Inside a robot's elbow, a motor pinion drives the hollow input of a reducer through this wheel. Datum is the end face of that input; distances run away from the reducer.

The input is a ring, 76 mm outside and 50 mm bore, with six M5 threads on a 63 mm circle. The pinion has 23 teeth of module 2, lies 84 mm off the axis, and its teeth span 49 to 67. A drive tube of 36 mm runs through the middle at a speed of its own. The wheel must carry that tube's bearing, 35 x 47 x 7, from 59 to 66, with a 2 mm wave spring behind it on the reducer's side.

Peak torque at the wheel is 31 N m, at up to 1,150 rpm, in grease. The next gear begins at 72. We make 300 robots a year.

Centre distance and pinion fix 61 teeth. They are 16 long, just inside the pinion's 18, and carry 31 / 0.061 = about 510 N.

The teeth lie 50 away from the reducer, so the wheel has a 76 sleeve that reaches back to the input ring. A 5 long spigot centres it in the 50 bore. Six M5 screws run the whole length of the sleeve, with their heads sunk in the wheel's face, so nothing turns proud of it toward the next gear.

The bore is 42, which leaves 3 all round the drive tube. Its mouth opens to the bearing's 47, 9 deep: 7 for the bearing and 2 for the spring. The outer ring has a sliding fit there, so the spring can push it.

The blank is turned from 16MnCr5, hobbed and case-hardened. The sleeve is thinner than the tooth root, so the hob runs out freely.

The model, in FreeCAD:

```python
"""Roll wheel. z runs along its axis toward the reducer: the input's end face, the brief's datum, lies at z = 246, and the wheel's toothed end at z = 180."""

import math
import FreeCAD as App
import Part
from FreeCAD import Vector

EDGE = 0.5  # chamfer on turned ends and shoulders
SLIP = 0.04  # off the diameter of a pilot or a shaft in its hub
SLIDE = 0.02  # play of a bearing's outer ring in a sliding seat
BACKLASH = 0.03  # off each tooth's thickness
PRESSURE_ANGLE = 20
CLEARANCE = {3: 3.4, 4: 4.5, 5: 5.5, 6: 6.6, 8: 9, 10: 11, 12: 13.5, 16: 17.5}
COUNTERBORE = {4: 8, 5: 9.5, 6: 11, 8: 14.5, 10: 17.5, 12: 20, 16: 26}
BEARINGS = {"6001": (12, 28, 8), "6002": (15, 32, 9), "6804": (20, 32, 7), "6807": (35, 47, 7), "6809": (45, 58, 7), "6814": (70, 90, 10), "6909": (45, 68, 12), "6910": (50, 72, 12), "3202": (15, 35, 16)}
WAVE_SPRINGS = {"6002": (26.5, 0.4, 2, 3.1, 90), "6807": (40, 0.45, 2, 3.8, 130), "6814": (77, 0.8, 3, 5.3, 230)}


def sliding_seat(number):
    """G7, for an outer ring that goes in by hand."""
    return BEARINGS[number][1] + SLIDE


def spring_room(number):
    return WAVE_SPRINGS[number][2]


def polar(r, angle, x=0, y=0):
    return x + r * math.cos(math.radians(angle)), y + r * math.sin(math.radians(angle))


def circle(d, count, first=0, x=0, y=0):
    """Evenly spaced places on a pitch circle."""
    return tuple(polar(d / 2, first + k * 360 / count, x, y) for k in range(count))


def steps(z, *lands, edge=EDGE, inside=False):
    """The profile of a shaft or bore from z upward, one (diameter, z at its end) a land, with its outer corners chamfered."""
    way, points = -1 if inside else 1, []
    for k, (d, end) in enumerate(lands):
        for at, other, inward in ((z, k - 1, 1), (end, k + 1, -1)):
            rise = (d - lands[other][0]) * way / 2 if 0 <= other < len(lands) else math.inf
            c = 0 if rise <= 0.2 else rise if rise < edge + 0.1 else edge
            points += [(d - 2 * c * way, at), (d, at + c * inward)][::inward] if c else [(d, at)]
        z = end
    return [p for p, q in zip(points, [None, *points]) if p != q]


def bore(z, *lands, edge=EDGE):
    return steps(z, *lands, edge=edge, inside=True)


class Gear:
    def __init__(self, module, teeth, face):
        self.module = module
        self.teeth = teeth
        self.face = face
        self.radius = module * teeth / 2
        self.tip = module * (teeth + 2)


ROLL_WHEEL = Gear(2, 61, 16)
ROLL_X = 180
J4_INPUT = (76, 246, 320, 50)
ROLL_WHEEL_BOLTS = circle(63, 6, 30)
BOLT_D = 5
BOLT_SUNK = 6
ROLL_WHEEL_SHAPE = (steps(ROLL_X, (ROLL_WHEEL.tip, ROLL_X + ROLL_WHEEL.face), (J4_INPUT[0], J4_INPUT[1]), (J4_INPUT[3] - SLIP, J4_INPUT[1] + 5)),
                    bore(ROLL_X, (sliding_seat("6807"), ROLL_X + BEARINGS["6807"][2] + spring_room("6807")), (42, J4_INPUT[1] + 5)))


def sleeve(outside, inside):
    """A turned body between two profiles, both listed with rising z."""
    # drawn on the -X side, so that the seam falls in a tooth gap
    points = [Vector(-d / 2, 0, z) for d, z in outside + inside[::-1]]
    profile = Part.Face(Part.makePolygon(points + points[:1]))
    return profile.revolve(Vector(0, 0, 0), Vector(0, 0, 1), 360)


def gap_half(gear, r):
    """Half the angle of an involute tooth gap at radius r."""
    pitch, angle = gear.radius, math.radians(PRESSURE_ANGLE)
    roll = math.acos(min(pitch * math.cos(angle) / r, 1))
    return (math.pi * gear.module / 4 + BACKLASH / 2) / pitch - math.tan(angle) + angle + math.tan(roll) - roll


def gap(gear, z):
    """The room of one tooth gap on +X, from z upward."""
    pitch = gear.radius
    root, top = pitch - 1.25 * gear.module, pitch + 1.08 * gear.module
    start = max(root + 0.45 * gear.module, pitch * math.cos(math.radians(PRESSURE_ANGLE)))
    low, middle = start + 0.04 * (top - start), start + 0.5 * (top - start)

    def point(r, way):
        half = gap_half(gear, r)
        return Vector(r * math.cos(half), way * r * math.sin(half), z)

    apex = Vector(point(top, 1).x + gear.module, 0, z)
    wire = Part.Wire([
        Part.Arc(point(low, 1), point(middle, 1), point(top, 1)).toShape(),
        Part.LineSegment(point(top, 1), apex).toShape(),
        Part.LineSegment(apex, point(top, -1)).toShape(),
        Part.Arc(point(top, -1), point(middle, -1), point(low, -1)).toShape(),
        Part.LineSegment(point(low, -1), point(root, -1)).toShape(),
        Part.LineSegment(point(root, -1), point(root, 1)).toShape(),
        Part.LineSegment(point(root, 1), point(low, 1)).toShape(),
    ])
    room = Part.Face(wire).extrude(Vector(0, 0, gear.face))
    corners = [e for e in room.Edges
               if e.BoundBox.ZLength > gear.face / 2 and e.CenterOfMass.x < (root + low) / 2]
    return room.makeFillet((0.3 + 2.4 / gear.teeth) * gear.module, corners)


def spur_teeth(gear, start):
    """The gaps of a spur gear that has a tooth on +X."""
    one = gap(gear, start)
    return [one.rotated(Vector(0, 0, 0), Vector(0, 0, 1), (180 + 360 * k) / gear.teeth) for k in range(gear.teeth)]


part = sleeve(*ROLL_WHEEL_SHAPE)

holes = []
for x, y in ROLL_WHEEL_BOLTS:
    place = Vector(x, y, ROLL_X)
    clear = Part.makeCylinder(CLEARANCE[BOLT_D] / 2, J4_INPUT[1] - ROLL_X, place)
    sink = Part.makeCylinder(COUNTERBORE[BOLT_D] / 2, BOLT_SUNK, place)
    holes.append(clear.fuse(sink))
part = part.cut(holes)

part = part.cut(spur_teeth(ROLL_WHEEL, ROLL_X))

result = part.removeSplitter()
Part.show(result)
```
